Please design the arm of a six-rotor drone: a hollow beam between hub and motor unit that can be pulled out and put back with its rotor upright. Distances run from its inner end.

The first 52 mm sit in a hub socket of 18.1 mm bore. A horizontal 4 mm pin crosses that socket at 4 mm, and an M3 lock screw enters from below at 12 mm. Three bands of 18.3 mm bore carry a cable tray at 108, 256 and 404 mm. The motor's sleeve, also bored 18.1 mm, starts at 440 mm and leaves room for the arm up to 499 mm. Three M4 screws with 90° cone points press on it from above at 455, 472 and 489 mm. A plug will be turned to back the wall there.

The rotor axis is at 618 mm. It pulls up 61 N, twists 2 N m about the vertical, and turns at 2,500 to 4,000 rpm. We build 144 arms a year, for outdoor use.

The bores fix 18 mm outside, so the wall and alloy are left to choose. With a 1.5 mm wall, the moment at the socket's mouth, 61 N × 566 mm, gives 117 MPa on 296 mm³. 7075-T6 yields near 500 MPa, which leaves room for hard knocks. The tube weighs 78 mm² × 499 mm × 2.81 g/cm³ = 109 g.

It is sawn from drawn tube, machined at both ends and anodised. The inner end has a notch 4.05 mm wide for the pin. At 7 mm deep it clears the pin by 1 mm, so the tube's end, not the notch, meets the socket's floor. A 3.2 mm hole below takes the lock screw. At the outer end, three 90° seats, 4 mm wide, receive the cone points and so set the rotor's roll. Between hub and sleeve the wall has no holes.

One weakness stays: the arm's twisting resonance, estimated at 55 to 75 Hz, overlaps the rotors' 42 to 67 Hz. It needs a tap test.

The model, in OpenSCAD:

```openscad
// Arm tube. Along x, from the middle band. The notch at the root and the cone seats at the tip fix the rotor's tilt; between hub and sleeve the wall is whole.

$fn = 96;

TUBE_ROOT = 52;
CLOCK_D = 4;
CLOCK_PLAY = 0.05;
NOTCH_L = 7;
LOCK_R = 64;
TUBE_D = 18;
TUBE_WALL = 1.5;
PLUG_LIP = 1;
TRAY_R = 308;
SLEEVE_R = 492;
SLEEVE_SCREWS = [15, 32, 49];
SLEEVE_SOCKET = 60;
LOCK_HOLE = 3.2;
CONE_HOLE = 2;
CONE_D = 4;
TUBE_TIP = SLEEVE_R + SLEEVE_SOCKET - PLUG_LIP;

eps = 0.01;
root = TUBE_ROOT - TRAY_R;

// Screw hole with a 90 degree cone seat, down from z = 0
module cone_seat(depth) {
    hole_r = CONE_HOLE / 2;
    seat_r = CONE_D / 2;
    rotate_extrude()
        polygon([
            [0, -depth],
            [hole_r, -depth],
            [hole_r, hole_r - seat_r],
            [seat_r + eps, eps],
            [0, eps]
        ]);
}

module tube() {
    difference() {
        translate([root, 0, 0])
            rotate([90, 0, 90])
                linear_extrude(TUBE_TIP - TUBE_ROOT)
                    difference() {
                        circle(d = TUBE_D);
                        circle(r = TUBE_D / 2 - TUBE_WALL);
                    }

        translate([root, 0, 0])
            cube([2 * NOTCH_L, 2 * TUBE_D, CLOCK_D + CLOCK_PLAY], center = true);

        translate([LOCK_R - TRAY_R, 0, -TUBE_D])
            cylinder(h = TUBE_D, d = LOCK_HOLE);

        for (x = SLEEVE_SCREWS)
            translate([SLEEVE_R - TRAY_R + x, 0, TUBE_D / 2])
                cone_seat(TUBE_D / 2);
    }
}

tube();
```
